The front half of a tilting camera pod holds the camera itself. Datum: middle of the joint face, z forward, y up, in mm. The rear half has a matching face of 30 x 28 with 1.5 corners, and sends two M2 screws forward at (10.6, 9.6) and (−10.6, −9.6), reaching 2.7 past the joint. The camera has a body 13 x 13 x 8 and, in front of it, a sealed lens barrel of 11 diameter, 11.8 long, on the centre line. Its leads leave from the back and turn up to about y 6 to 9. The pod tilts about an axis 4.5 behind the joint and must stay within 30 of it. Expect hosing, bumps against pipes, 50 °C air and 1.5 W from the camera. We build 80 a year.

I print this in PA12: at 80 a year a mould for one small shell isn't worth making, and the print carries the stepped bore without extra work.

From the joint a 2 mm band keeps the full 30 x 28 mm, then the shape tapers over 11.5 mm to a 16.5 mm square, and a round barrel of 15 mm runs on to 21.5 mm. Its rim swings at 27 mm from the tilt axis, inside the 30 allowed.

A pocket 13.2 mm square and 9 mm deep takes the camera's body from behind, and an 11.3 mm bore takes the lens. Seated on the pocket's floor, the lens ends 0.7 mm behind the rim, so a flat surface touches the nylon first. A shallow channel at the joint lets the leads turn up. The two screws run in M2 inserts in holes 3.8 mm deep. The nylon alone wouldn't keep hosing out: the bore leaves a gap of 0.15 mm all round the lens, and the joint is two bare faces. So I bond the camera in with an unbroken ring of neutral-cure silicone round its lens barrel, which also holds it in its pocket, and have the joint's seam filled with the same silicone when the halves are screwed together. Whoever opens the pod has to cut that seam and fill it afresh. Nylon conducts heat poorly, so the camera's temperature in 50 °C air has to be measured.

The part in FreeCAD (millimetres):

```python
"""Camera nose. Origin: the middle of its joint face, z forward."""

import FreeCAD as App
import Part
from FreeCAD import Vector

PRINT_PLAY = 0.3
POD = (30, 28)
POD_SCREWS = [(10.6, 9.6), (-10.6, -9.6)]
NOSE_BAND, NOSE_TAPER, NOSE_TIP, BARREL_D, NOSE_LENGTH, LENS_D = 2, 11.5, 16.5, 15, 21.5, 11


def block(xs, ys, zs):
    return Part.makeBox(xs[1] - xs[0], ys[1] - ys[0], zs[1] - zs[0], Vector(xs[0], ys[0], zs[0]))


def rounded(size, radius, z=0):
    """The outline of a rounded rectangle at height z."""
    x, y = size[0] / 2, size[1] / 2
    cx, cy = x - radius, y - radius
    up = Vector(0, 0, 1)
    return Part.Wire([
        Part.makeLine(Vector(-cx, -y, z), Vector(cx, -y, z)),
        Part.makeCircle(radius, Vector(cx, -cy, z), up, 270, 360),
        Part.makeLine(Vector(x, -cy, z), Vector(x, cy, z)),
        Part.makeCircle(radius, Vector(cx, cy, z), up, 0, 90),
        Part.makeLine(Vector(cx, y, z), Vector(-cx, y, z)),
        Part.makeCircle(radius, Vector(-cx, cy, z), up, 90, 180),
        Part.makeLine(Vector(-x, cy, z), Vector(-x, -cy, z)),
        Part.makeCircle(radius, Vector(-cx, -cy, z), up, 180, 270),
    ])


band = Part.Face(rounded(POD, 1.5)).extrude(Vector(0, 0, NOSE_BAND))
taper = Part.makeLoft([rounded(POD, 1.5, NOSE_BAND), rounded((NOSE_TIP, NOSE_TIP), 1.5, NOSE_BAND + NOSE_TAPER)], True, False)
barrel = Part.makeCylinder(BARREL_D / 2, NOSE_LENGTH)
barrel = barrel.makeChamfer(0.4, [e for e in barrel.Edges if e.BoundBox.ZMin > NOSE_LENGTH - 0.01])
part = band.fuse([taper, barrel]).removeSplitter()

cuts = [
    block((-6.6, 6.6), (-6.6, 6.6), (0, 9)),
    block((-3, 3), (0, 9), (0, 3)),
    # a ring of silicone seals the play round the lens
    Part.makeCylinder((LENS_D + PRINT_PLAY) / 2, NOSE_LENGTH + 2, Vector(0, 0, -1)),
]
for x, y in POD_SCREWS:
    cuts.append(Part.makeCylinder(3 / 2, 3.8, Vector(x, y, 0)))

result = part.cut(cuts).removeSplitter()
Part.show(result)
```
